When a robot joint loses power, this pin must rise 2.5 mm from an aluminium housing and block a steel star on the motor shaft; 24,000 are needed a year. Measured from the housing floor, it slides in a reamed 4 mm hole, 15.4 mm deep and countersunk to 5 mm, over a 3.6 mm spring that needs the lowest 4.9 mm when pressed and lifts with 0.6 to 1 N, while a 2.5 mm solenoid rod pushes it down until its top is 3 mm above the floor. The star is 1.5 mm thick, its underside is 3.7 mm above the floor, its arms end 2 mm short of the hole's axis, and a tip may strike sideways with an estimated 500 N.

The star's arms stop 2 mm short of the hole's axis, so a plain 4 mm pin would just miss them. I give the pin an 8 mm head, which overlaps each tip by 2 mm. The head is 2.5 mm thick. Pressed down, it clears the star by 0.7 mm; raised, it stands 0.3 mm above the star's upper face, so the whole edge of the tip meets it.

The shank is 11 mm long and 3.94 mm thick, 0.06 mm under the hole, so a weak spring can lift it. Raised, it still has about 7 mm of guidance. Pressed down, it leaves the spring its room.

A 500 N strike acts 5 mm above the guided length and bends the shank to about 420 MPa. That calls for hardened steel: 42CrMo4, turned, hardened and ground. The lower end is tapered so that it enters the hole easily.

CAD program (CadQuery, mm):

```python
"""Brake pin. z = 0 is the underside of the head: 0.5 mm above the housing floor with the pin pressed down, 3 mm with it raised."""

import cadquery as cq

PIN_D, PIN_PLAY, PIN_SHANK, PIN_HEAD_D, PIN_HEAD = 4, 0.06, 11, 8, 2.5


def brake_pin_profile():
    r, head = (PIN_D - PIN_PLAY) / 2, PIN_HEAD_D / 2
    return [(0, -PIN_SHANK), (r - 0.2, -PIN_SHANK), (r, 0.6 - PIN_SHANK), (r, 0), (head, 0), (head, PIN_HEAD - 0.3), (head - 0.3, PIN_HEAD), (0, PIN_HEAD)]


pin = cq.Workplane("XZ").polyline(brake_pin_profile()).close().revolve(360, (0, 0), (0, 1))

result = pin
```
